A cleaning robot carries two batteries on a flat 3 mm steel deck, and each needs something that keeps its foot in place; bars hold it down from above. The battery measures 330 x 172 mm, weighs 11 kg, and its case may be 2 mm over size. Sponge pads 4 mm thick are to take up the play round it. A door sill can brake the robot at about 1 g, so the battery pushes sideways with some 110 N. Measured from the battery's centre, a tank wall stands 95 mm outboard, 178 mm behind and 190 mm ahead, with its corners rounded to 30 mm, and a steel mast stands 98 mm inboard. The place can get damp. We need 240 a year.

A shallow tray does this: 2 mm mild steel, laser cut, with four flanges bent up and a powder coat against damp. Inside it measures 336 x 178 mm, which leaves 3 mm a side for an oversize case, the coat and the squeezed pads. Outside it is 340 x 182 mm, so it stays 4 mm off the outboard wall.

The corners are left open. Square ones would run into the wall's 30 mm corner radius, and open ones need no corner welds. The flanges rise 18 mm above the floor. If the whole 110 N acts at the top of a short flange, 124 mm long, the bend sees 110 × 18 / 83 = 24 MPa. Two 24 mm holes in the floor let the pan be plug-welded to the deck from above, with nothing standing proud under the battery.

The model, in CadQuery:

```python
"""Battery pan."""

import cadquery as cq

BATTERY = (330, 172, 215)
PAN_T, PAN_H, PAN_CORNER, PAN_PLAY = 2, 20, 24, 3  # the play on each side takes a case 2 mm over size, and the coat


def folded(span, length):
    """A sheet along Y with both sides folded up around the span, with inside radius PAN_T at each bend."""
    inside = span + 2 * PAN_PLAY
    outer = (
        cq.Workplane("XY")
        .box(inside + 2 * PAN_T, length, PAN_H, centered=(True, True, False))
        .edges("<Z and |Y")
        .fillet(2 * PAN_T)
    )
    inner = (
        cq.Workplane("XY", origin=(0, 0, PAN_T))
        .box(inside, length, PAN_H - PAN_T, centered=(True, True, False))
        .edges("<Z and |Y")
        .fillet(PAN_T)
    )
    return outer.cut(inner)


length, width = BATTERY[:2]
pan = folded(length, width - 2 * PAN_CORNER).union(
    folded(width, length - 2 * PAN_CORNER).rotate((0, 0, 0), (0, 0, 1), 90)
)
# for plug welds
pan = pan.cut(cq.Workplane("XY").rarray(200, 1, 2, 1).circle(12).extrude(PAN_T))

result = pan
```
